Base of a 1U rack server case, which carries every other piece. Millimetres; x from the middle, y back from the front face, z up from the underside.
- Outside 430 wide, back to y 420.
- Lid: underside at z 43; 1 mm skirts flush with the sides, down to z 32.7; M3 screws at y 61 and 370.5, z 36.8.
- Front panel: bottom flange 1 thick, 12 deep, flush with the underside. M3 floor screws at x ±68, ±183: panel y 8, fan wall 49.6, rear wall 415.5.
- Fan wall, lowered in at y 40 to 56, reaches x ±212.6. A supply plate, lowered in at y 406 to 408, reaches x 212.
- Mainboard: M3 posts on the ATX pattern, hole A at (-193.7, 395.7).
- Drive plates: M3 posts at x -196.5, -39.5, -6.5, 150.5 and y 67.7, 146.7.
- Slide rails: M4 at y 67, 224, 372, z 17.
- Ears: M4 through the sides at y 8.2, z 7.2 and 36.8.
- M3 side screws: fan wall y 50.6, z 22.5, heads sunk; rear wall y 415.5, z 19.5.
- M3 from below: supply bracket at x 120.8, 192.8, y 250.1, or 180.1 for a long supply; third drive at x 126.1, 202.7, y 171.9, 233.7; spare board posts, right of and forward of hole A, at (58.42, 154.94) and at 78.74 by 0, 154.94, 177.8, 227.33.
- Expansion card's screw: driven from the left at y 413.1, z 35.2, with the lid off.
- Warm air leaves through the sides beside the board.
- Contents 45 N; must earth its neighbours.
- 3,000 a year.

One folded sheet does the whole job: 1.0 galvanised steel, turret punched and bent on a brake. Bare zinc earths the galvanised pieces screwed to it; contact with the painted panel and ears is to be tested.

The sides step in by 1.2 above z 28.2, which leaves 0.2 behind the lid's 1 mm skirts. Rims turned inward at the top carry the lid. They are cut away at y 39.5 to 56.5 and behind y 404, because the fan wall and the supply plate reach further out than the rims and must come in from above.

At the front the floor rises by 1, so the panel's flange lies flush beneath it.

Each side has 25 slots of 2.5 x 22.5 with 2.5 webs, ending short of the bends above and below. The row is broken round the rail thread at y 372. A slide rail lies across the 21 slots ahead of that thread, though, and flat on the side it would shut most of their 1150 mm² a side. So each rail stands 3 off the side on three steel spacers, one at each of its M4 screws, which are 3 longer to suit. That opens 2 x 3 x 102.5 = 615 mm² a side along the rail's edges. The six spacers must be packed with the case, and are not yet among its parts. A rack 450 wide inside leaves 10 beside the case, so the rail itself may be 7 thick at most. That rules out the common ball-bearing slides, which are about 9.5 thick: a slim pair must be found before the tray is made, and tried on the case in a rack.

A 1.0 sheet is too thin for threads. Posts and lid nuts are clinched into plain holes, and the panel and rail screws get tapped collars with 2.1 of thread. Screws from below are countersunk, so the underside stays flat.

The model, in CadQuery:

```python
"""Tray."""

import math

import cadquery as cq

WIDTH, DEPTH, HEIGHT = 430, 420, 44
T, R = 1, 1  # sheet and inside bend radius
SIDE = WIDTH / 2
RIM = HEIGHT - T
GAP = 0.4
FIT = 0.2
STEP, STEP_Z, RAMP = T + FIT, 28.2, 4.4
RIM_X = 207
TRAY_Y, TAB_Y = T + FIT, 2 * T + R  # the tray's sides begin behind the panel; its rims begin behind the panel's upper bend
LIP_X, LIP_Y, LIP_STEP_Y = 209, 4.2, 14.8  # the floor steps up over the panel's bottom flange
LIP_NOTCH_Y, LIP_NOTCH_Z = 20.5, 3
VENT_W, VENT_H, VENT_Z, VENT_PITCH = 2.5, 22.5, 15.5, 5  # the slots end clear of both bends
VENT_ROWS = [(254, 21), (384.5, 4)]  # first slot, count
RAIL_Y, RAIL_Z = (67, 224, 372), 17  # M4 for slide rails, which stand 3 off the sides on spacers to let the air out
DRIVER_D, DRIVER_Z = 6, 28.5  # a notch, open to the top under the lid's skirt, is the way in to the card screw
CSK_D = 4.7
CSK_HOLE = 3.3
COLLAR_H = 1.1  # tapped collars
DIMPLE_D, DIMPLE_H = 5.4, STEP + FIT
FLOOR_SCREW_X = (-183, -68, 68, 183)
FRONT_SCREW_Y, LID_SCREW_Y, UPPER_SCREW_Z = 8, (61, 370.5), 36.8
CLINCH_D = 4.2
STANDOFF_D = 5.4
EAR_NUT_D = 5.4
EAR_SCREW_Y = TRAY_Y + 7
REAR_Y = 408
REAR_SCREW_Y = 415.5
REAR_SCREW_Z = 19.5
RIM_END = REAR_Y - 4  # the tray's rim ends before the supply plate's tapped collars
CUT_Y = T + R + 0.5
ATX_X, ATX_Y = -193.7, REAR_Y - 12.27
ATX_HOLES = [(0, 0), (124.46, 0), (281.94, 22.86), *[(x, y) for y in (154.94, 227.33) for x in (0, 124.46, 281.94)]]
SPARE_HOLES = [(58.42, 154.94), *[(78.74, y) for y in (0, 154.94, 177.8, 227.33)]]
CARD_SCREW_Y = REAR_Y + 5.08
SUPPLY_X = 156.8
SUPPLY_L = 150
WIDE_L = 220
BRACKET_Y, LONG_BRACKET_Y = (REAR_Y - T - length - GAP for length in (SUPPLY_L, WIDE_L))
BRACKET_HOLE_X = 36
WALL_Y = 40
WALL_TAB_D = 16
WALL_NOTCH = (WALL_Y - 0.5, WALL_Y + WALL_TAB_D + 0.5)  # in the tray's rim
PLATE_X = (-118, 72)
PLATE_Y = 107.2
PLATE_HOLES = (157, 79)
SMALL_HOLES = (76.6, 61.72)
FLOOR_DRIVE = (164.4, 202.8)
EAR_T = 2
H = T / 2
HALF_TRAY = [(SIDE - H, H), (SIDE - H, STEP_Z), (SIDE - H - STEP, STEP_Z + RAMP), (SIDE - H - STEP, RIM - H), (RIM_X, RIM - H)]
TRAY_LINE = [(-x, z) for x, z in reversed(HALF_TRAY)] + HALF_TRAY
LIP_LINE = [(LIP_Y, T + H), (LIP_STEP_Y, T + H), (LIP_STEP_Y + RAMP, H), (LIP_NOTCH_Y, H)]


def seat(x, y, z, out):
    """Where a screw's head bears, and the way that it faces."""
    return cq.Vector(x, y, z), cq.Vector(*out)


def grid(x, y, pitch):
    return [(x + i * pitch[0] / 2, y + j * pitch[1] / 2) for i in (-1, 1) for j in (-1, 1)]


def both_sides(y, z, x=SIDE):
    return [seat(s * x, y, z, (s, 0, 0)) for s in (-1, 1)]


def from_below(y, xs=FLOOR_SCREW_X):
    return [seat(x, y, 0, DOWN) for x in xs]


DOWN = (0, 0, -1)
PANEL_SEATS = from_below(FRONT_SCREW_Y)
WALL_SEATS = from_below(49.6)
DIMPLE_SEATS = both_sides(50.6, 22.5, SIDE - DIMPLE_H)
REAR_SEATS = from_below(REAR_SCREW_Y) + both_sides(REAR_SCREW_Y, REAR_SCREW_Z)
BRACKET_SEATS, LONG_BRACKET_SEATS = (from_below(y - 6.5, (SUPPLY_X - BRACKET_HOLE_X, SUPPLY_X + BRACKET_HOLE_X)) for y in (BRACKET_Y, LONG_BRACKET_Y))
EAR_LOWER_SEATS = both_sides(EAR_SCREW_Y, HEIGHT - UPPER_SCREW_Z, SIDE + EAR_T)
EAR_NUT_SEATS, NUT_SEATS = ([seat(s * (SIDE - STEP - T), y, UPPER_SCREW_Z, (-s, 0, 0)) for y in ys for s in (-1, 1)]
                            for ys in ([EAR_SCREW_Y], LID_SCREW_Y))
RAIL_SEATS = [s for y in RAIL_Y for s in both_sides(y, RAIL_Z)]
STANDOFFS, SPARE_POSTS = ([(ATX_X + x, ATX_Y - y) for x, y in places] for places in (ATX_HOLES, SPARE_HOLES))
DRIVE_POSTS = grid(*FLOOR_DRIVE, SMALL_HOLES)
SPARE_SEATS, FLOOR_DRIVE_SEATS = ([seat(x, y, 0, DOWN) for x, y in posts] for posts in (SPARE_POSTS, DRIVE_POSTS))
PLATE_POSTS = [p for x in PLATE_X for p in grid(x, PLATE_Y, PLATE_HOLES)]


def folded(plane, line, start, end):
    """Sheet that is folded along a middle line in the plane, from start to end along the plane's normal."""
    points = [cq.Vector(*p) for p in line]
    ways = [(q - p).normalized() for p, q in zip(points, points[1:])]
    middle = [(points[0], ways[0])]  # points on the middle line, and its direction there
    for p, a, b in zip(points[1:], ways, ways[1:]):
        half = a.getAngle(b) / 2
        reach = (R + H) * math.tan(half)
        crown = (R + H) * (1 / math.cos(half) - 1)
        middle += [(p - a * reach, a), (p + (b - a).normalized() * crown, (a + b).normalized()), (p + b * reach, b)]
    middle.append((points[-1], ways[-1]))
    left, right = ([(p.x - s * w.y, p.y + s * w.x) for p, w in middle] for s in (H, -H))

    sheet = cq.Workplane(plane).workplane(offset=start).moveTo(*right[0])
    for side in (left, right[::-1]):
        sheet = sheet.lineTo(*side[0])
        for i in range(1, len(side) - 1, 3):
            sheet = sheet.lineTo(*side[i]).threePointArc(side[i + 1], side[i + 2])
        sheet = sheet.lineTo(*side[-1])
    return sheet.close().extrude(end - start)


def block(x0, x1, y0, y1, z0, z1):
    """A box between limits, to cut with."""
    return cq.Workplane("XY", origin=(x0, y0, z0)).box(x1 - x0, y1 - y0, z1 - z0, centered=False)


def cylinders(seats, d, depth=4, under=0):
    """Cylinders that go into the sheet, from so far under the seats."""
    return cq.Workplane("XY").newObject(
        [cq.Solid.makeCylinder(d / 2, depth, p - out * under, out * -1) for p, out in seats])


def cones(seats, d, height, under=0):
    """90 degree cones that widen outwards, from so far under the seats."""
    return cq.Workplane("XY").newObject(
        [cq.Solid.makeCone(d / 2, d / 2 + height, height, p - out * under, out) for p, out in seats])


def countersinks(body, seats, hole=CSK_HOLE, d=CSK_D):
    sink = (d - hole) / 2
    return body.cut(cylinders(seats, hole)).cut(cones(seats, hole, sink, sink))


def collars(body, seats, under, d=3):
    """Tapped collars on the far side of a sheet that begins so far under the seats."""
    return (
        body.union(cylinders(seats, d + T, COLLAR_H, under + T))
        .cut(cylinders(seats, d, under + T + COLLAR_H))
    )


tray = folded("XZ", TRAY_LINE, -DEPTH, -TRAY_Y)
tray = tray.cut(block(-SIDE, SIDE, 0, LIP_NOTCH_Y, 0, LIP_NOTCH_Z))
for ys in ((0, TAB_Y), WALL_NOTCH, (RIM_END, DEPTH)):
    tray = tray.cut(block(-SIDE, SIDE, *ys, RIM - CUT_Y, RIM))
tray = tray.union(folded("YZ", LIP_LINE, -LIP_X, LIP_X))

vents = (
    cq.Workplane("YZ")
    .pushPoints([(y + i * VENT_PITCH, VENT_Z) for y, count in VENT_ROWS for i in range(count)])
    .slot2D(VENT_H, VENT_W, 90)
    .extrude(SIDE, both=True)
)
driver_notch = (
    cq.Workplane("YZ", origin=(-SIDE, CARD_SCREW_Y, RIM))
    .slot2D(2 * (RIM - DRIVER_Z) + DRIVER_D, DRIVER_D, 90)
    .extrude(STEP + T)
)
tray = tray.cut(vents).cut(driver_notch)

tray = (
    tray.cut(cylinders([seat(x, y, 0, DOWN) for x, y in STANDOFFS], STANDOFF_D))
    .cut(cylinders([seat(x, y, 0, DOWN) for x, y in PLATE_POSTS] + NUT_SEATS, CLINCH_D))
    .cut(cylinders(EAR_NUT_SEATS, EAR_NUT_D))
)
tray = countersinks(tray, WALL_SEATS + REAR_SEATS + BRACKET_SEATS + LONG_BRACKET_SEATS + SPARE_SEATS + FLOOR_DRIVE_SEATS)
tray = collars(tray, PANEL_SEATS, T)
tray = collars(tray, EAR_LOWER_SEATS, EAR_T, d=4)
tray = collars(tray, RAIL_SEATS, 0, d=4)

# dimples sink the fan wall's screws and meet its tabs
tray = (
    tray.union(cones(DIMPLE_SEATS, DIMPLE_D, DIMPLE_H, T))
    .cut(cones(DIMPLE_SEATS, DIMPLE_D, DIMPLE_H))
    .cut(cylinders(DIMPLE_SEATS, CSK_HOLE))
)

result = tray
```
